- Closes the wiring room in the underside of a robot arm's foot, and comes off when the main cable is unplugged.
- It lies in a round recess, 127 mm across and 4 mm deep. The foot stands on a flat plate, so nothing may project from the recess.
- The recess floor has four M3 threads on a 118 mm circle, at 22.5°, 112.5°, 202.5° and 292.5°.
- A foam ring, 106 mm inside, 112 mm outside and 2 mm thick when free, is bonded 1.3 mm deeper than the recess floor. The cover must press it flat to that level.
- Oil mist and dust outside, IP54. It carries no load but the foam's push.
- 1,000 a year.

The cover only has to stay flat against a soft gasket, so a plain disc of 5052-H32 sheet does the work. Laser cutting makes outline and holes in one step and needs no tool at this volume.

The disc is 126 mm across, which leaves 0.5 mm all round in the recess. It rests on metal outside the foam ring, so the recess floor, and not the screws' torque, sets the foam's squeeze: from 2 to 1.3 mm.

Thickness is limited from below. At 1.5 mm the sheet leaves 2.5 mm of the recess free, and an M3 button head of 1.65 mm stays 0.85 mm clear of the mounting plate. The four holes are 3.6 mm, a little wider than usual for M3, so the disc drops on without fitting. No countersinks or bends are needed.

The model, in CadQuery:

```python
"""Base cover."""

import math
import cadquery as cq

CLEARANCE = {2: 2.4, 3: 3.4, 4: 4.5, 6: 6.6, 8: 9, 10: 11}
COVER_R = 63
COVER_T = 1.5
COVER_SCREW_R = 59
COVER_SCREW_ANGLES = (22.5, 112.5, 202.5, 292.5)  # those of the threads in the recess floor


def polar(r, angle):
    return (r * math.cos(math.radians(angle)), r * math.sin(math.radians(angle)))


COVER_SCREWS = [polar(COVER_SCREW_R, a) for a in COVER_SCREW_ANGLES]

cover = (
    cq.Workplane("XY")
    .circle(COVER_R)
    .pushPoints(COVER_SCREWS)
    .circle(CLEARANCE[3] / 2 + 0.1)
    .extrude(COVER_T)
)

result = cover
```
